If a lift carriage creeps past the lower end of its stroke, its nut must not run metal to metal into the turning shield at the motor end. A loose piece on the screw has to come between them.
- Screw: 16 mm across, with ball grooves about 3 mm wide. Two spanner flats, 13 mm across, take up its first 9 mm in front of the shield. The nut pushes the piece along, and it must not catch.
- Nut face: a flush plastic wiper, 28 mm across, in a 50 mm steel flange.
- Shield: a 2 mm steel disc, 50 mm across, backed by a solid boss only out to 28 mm.
- At the normal end of stroke, 9 mm remain between nut and shield.
- Thrust up to 565 N, plus 98 N of payload, at creeping speed; the robot's own stops catch a fast carriage.
- Grease is present. 200 a year.

The piece rubs on a hardened screw and must not score it, so it is acetal, which slides well and is not harmed by grease. At 200 a year it is turned from rod.

The 16.2 mm bore rides on the lands of the screw with 0.2 mm of play. A closed ring cannot drop into a helical groove, and 0.5 mm chamfers keep its edges from catching. Over the spanner flats less land is left, and the ring can shift about 0.3 mm off centre. That puts its edge 0.2 mm in the way where the flats end, which the chamfers take too.

At 27 mm outside it stays within the shield's 28 mm boss, so the thin disc is squeezed against solid metal and not bent. It meets the shield over about 299 mm², which makes 2.2 MPa at 663 N, little for acetal and for the wiper it leans on.

It is 3 mm thick. That keeps the steel faces 3 mm apart and leaves 6 mm of free travel at the normal end of stroke.

The part in build123d (millimetres):

```python
"""Bump washer."""

from math import hypot
from build123d import *

EDGE = 0.5  # lead-in and edge chamfer
BREAK = 0.3  # the same on small pieces
BUMPER_D = 27
BUMPER_BORE = 16.2
BUMPER_T = 3


def contour(*corners):
    """(diameter, z) along a turned face; a third number chamfers that corner."""
    points = []
    for k, (d, z, *size) in enumerate(corners):
        for nd, nz, *_ in (corners[k - 1], corners[k + 1]) if size else ():
            share = size[0] / hypot((nd - d) / 2, nz - z)
            points.append((d + (nd - d) * share, z + (nz - z) * share))
        if not size:
            points.append((d, z))
    return points


def half_section(*contours):
    """The sketch to revolve about z, from contours that follow each other round it."""
    points = [(d / 2, 0, z) for part in contours for d, z in part]
    return Face(Wire.make_polygon([p for p, before in zip(points, points[-1:] + points) if p != before]))


def bush(outside, bore, length, edge=BREAK):
    """Outer and inner contour of a plain ring with its four edges chamfered."""
    middle = (outside + bore) / 2
    return (contour((middle, 0), (outside, 0, edge), (outside, length, edge), (middle, length)),
            contour((middle, length), (bore, length, edge), (bore, 0, edge), (middle, 0)))


with BuildPart() as washer:
    revolve(half_section(*bush(BUMPER_D, BUMPER_BORE, BUMPER_T, EDGE)), Axis.Z)

result = washer.part
```
